Design the clear front of an underwater camera housing that works to 25 m in fresh and salt water; two are needed a year. The housing is a round cup, 74 mm outside with a 54 mm bore, whose mouth has a 20 degree bevel 1.7 mm deep, and four M3 threads lie in its rim on a 64 mm circle at 45 degrees. From the rim, the lens begins 16 mm down the bore; a metal ring presses the front on from outside, and its M3 x 16 screws have 12 mm left below that ring, of which at least 5 mm must be in the rim's threads.

The piece must be clear, seal the bore and stay off the lens. I turn it in one piece from cast acrylic and polish it, so no glued joint lies between water and camera.

A 74 mm flange rests on the rim. It is 6 mm thick, which leaves the screws 6 mm of thread. Below it a solid spigot, 13 mm long, enters the bore and ends 3 mm before the lens.

Two grooves take 2.5 mm O-rings. Their 50 mm root leaves 2 mm to the bore, which squeezes the rings by 20 per cent. The first groove starts 2 mm down, just past the bevel, so both rings seal on the straight bore.

Strength isn't the issue. Even if only the flange's 6 mm carried the load, 25 m would give 1.24 × 0.25 × (27/6)² = 6 MPa.

The model, in OpenSCAD:

```openscad
// Camera window, drawn upside down: the flange rests on the housing's rim at z = 0, and the spigot points up.

$fn = 96;
eps = 0.01;

CLEAR_3 = 3.4;

CAMERA_D = 74;
CAMERA_BORE = 54;
CAMERA_SEAL_LENGTH = 13;
CAMERA_SEAL_CORD = 2.5;
CAMERA_SEAL_GROOVES = [2, 7];
CAMERA_SCREWS_R = 32;
CAMERA_SCREWS = [45, 135, 225, 315];
WINDOW_T = 6;

// Piston with O-ring grooves for 20% squeeze, from z = 0 up.
function spigot(bore, length, cord, grooves, play = 0.15) =
    let (r = (bore - play) / 2, root = bore / 2 - 0.8 * cord, wide = 1.35 * cord)
    [
        [r, 0],
        for (z = grooves) each [[r, z], [root, z], [root, z + wide], [r, z + wide]],
        [r, length - 1],
        [r - 0.5, length]
    ];

WINDOW_PROFILE = [
    [0, -WINDOW_T],
    [CAMERA_D / 2, -WINDOW_T],
    [CAMERA_D / 2, 0],
    each spigot(CAMERA_BORE, CAMERA_SEAL_LENGTH, CAMERA_SEAL_CORD, CAMERA_SEAL_GROOVES),
    [0, CAMERA_SEAL_LENGTH]
];

module window() {
    difference() {
        rotate_extrude() polygon(WINDOW_PROFILE);
        for (angle = CAMERA_SCREWS)
            rotate([0, 0, angle])
                translate([CAMERA_SCREWS_R, 0, -WINDOW_T - eps])
                    cylinder(d = CLEAR_3, h = WINDOW_T + 2 * eps);
    }
}

window();
```
